- Job: a disposable tip that holds up to 1250 µL for a hand pipette and shows the level at 100, 500 and 1000 µL within 3%. Heights run from its mouth.
- Pipette cone: 6.8 mm across at its end, widening 0.07 mm per mm behind it, ±0.1 mm between pipettes. The nominal cone's end seats at 9 mm. It must seal at a push of 50 N or less.
- Ejector sleeve: surrounds the cone and pushes on the mouth end.
- Rack: flat tray with 7.9 mm holes at 9 mm pitch and 70 mm of depth below. Tips hang in it without touching, and it backs pushes of up to 80 N.
- Reach below the tray: at least 50 mm.
- At least 3 mm of air between a full charge and the cone.
- Meets water, ethanol, dilute bleach, and steam at 121 °C.
- 20 million a year, with no work after forming.

Steam at 121 °C and a mouth that must stretch over the cone point to medical polypropylene, injection moulded round a core and drawn along the axis.

Four beads, 0.08 mm high, do the sealing. They press the nominal cone by 0.04 mm on the diameter, which takes about 26 N. There is no ledge under the cone, because an undersize one would stop on it before it sealed. The price is that ejection takes about 0.7 of the mounting push.

The 8.1 mm shoulder, at 23.5 mm, rests on the tray. Eight rib ends raise its bearing area from 2.5 to 3.1 mm², so 80 N gives 26 MPa instead of 32, which is yield. Over the ribs the collar is 8.8 mm, inside the pitch.

One straight cone below the shoulder would hold only about 700 µL, so a gentle barrel leads to a steep end cone. The shoulder, a 0.1 mm step and the start of the end cone mark 1000, 500 and 100 µL without printing.

The part in FreeCAD (millimetres):

```python
"""Tip."""

import math
import FreeCAD as App
import Part
from FreeCAD import Vector

length = 84
rim_d = 8.5
parting_z, collar_d = 1, 8.6  # the mould's parting line; the gate lies below it, clear of the rim's face
shoulder_z, shoulder_d, barrel_d = 23.5, 8.1, 7.2  # the 1000 µL mark
root_radius = 0.3  # under the shoulder; it centres the tip in the rack's hole
rib_count = 8
over_ribs, rib_radius, rib_draft = 8.4, 0.5, 0.5  # over_ribs is taken at the shoulder
mark_z, mark_d, mark_step = 42.5, 6.3, 0.1  # the 500 µL graduation, a step that faces the point
knee_z, knee_d = 65.5, 5.1  # start of the end cone; the 100 µL mark
point_d = 1.3
cone_d, socket_taper, socket_depth = 6.8, 0.07, 13
seat_depth, seat_press = 9, 0.04  # of the cone's end below the rim, and on the diameter
lead_d, lead_depth = 7.7, 1
ring_count, ring_z, ring_pitch = 4, 2, 1
ring_height, ring_radius = 0.08, 0.25
shoulder_bore, mark_bore, knee_bore = 6.2, 5.3, 4.1
orifice_d, orifice_land = 0.8, 0.3


def crest_r(z):
    return (cone_d + socket_taper * (seat_depth - z) - seat_press) / 2


def profile(points):
    """Face in the XZ plane from (radius, z) points."""
    corners = [Vector(r, 0, z) for r, z in points]
    return Part.Face(Part.makePolygon(corners + corners[:1]))


ring_zs = [ring_z + i * ring_pitch for i in range(ring_count)]
lean = math.radians(rib_draft)
origin, axis = Vector(0, 0, 0), Vector(0, 0, 1)

# Rim, collar, barrel with its graduation, and end cone
outside = profile([
    (0, 0), (rim_d / 2, 0), (collar_d / 2, parting_z), (shoulder_d / 2, shoulder_z),
    (barrel_d / 2, shoulder_z), (mark_d / 2, mark_z), (mark_d / 2 - mark_step, mark_z),
    (knee_d / 2, knee_z), (point_d / 2, length), (0, length)])
tip = outside.revolve(origin, axis, 360)
root = [e for e in tip.Edges
        if isinstance(e.Curve, Part.Circle)
        and abs(e.Curve.Center.z - shoulder_z) < 1e-6
        and abs(e.Curve.Radius - barrel_d / 2) < 1e-6]
tip = tip.makeFillet(root_radius, root)

# Round ribs, from the shoulder to the parting line
rib_end = Part.Face(Part.Wire(Part.makeCircle(rib_radius, Vector(over_ribs / 2 - rib_radius, 0, shoulder_z))))
rib_height = shoulder_z - parting_z
rib = rib_end.extrude(Vector(rib_height * math.tan(lean), 0, -rib_height))
ribs = [rib.rotated(origin, axis, (i + 0.5) * 360 / rib_count) for i in range(rib_count)]
tip = tip.multiFuse(ribs).removeSplitter()

# Lead-in, socket, reservoir and orifice, with the sealing rings left standing
inside = profile([
    (0, 0), (lead_d / 2, 0), (crest_r(lead_depth) + ring_height, lead_depth),
    (crest_r(socket_depth) + ring_height, socket_depth), (shoulder_bore / 2, shoulder_z),
    (mark_bore / 2, mark_z), (knee_bore / 2, knee_z),
    (orifice_d / 2, length - orifice_land), (orifice_d / 2, length), (0, length)])
for z in ring_zs:
    ring = Part.makeCircle(ring_radius, Vector(crest_r(z) + ring_radius, 0, z), Vector(0, -1, 0))
    inside = inside.cut(Part.Face(Part.Wire(ring)))
cavity = inside.Faces[0].revolve(origin, axis, 360)

result = tip.cut(cavity).removeSplitter()
Part.show(result)
```
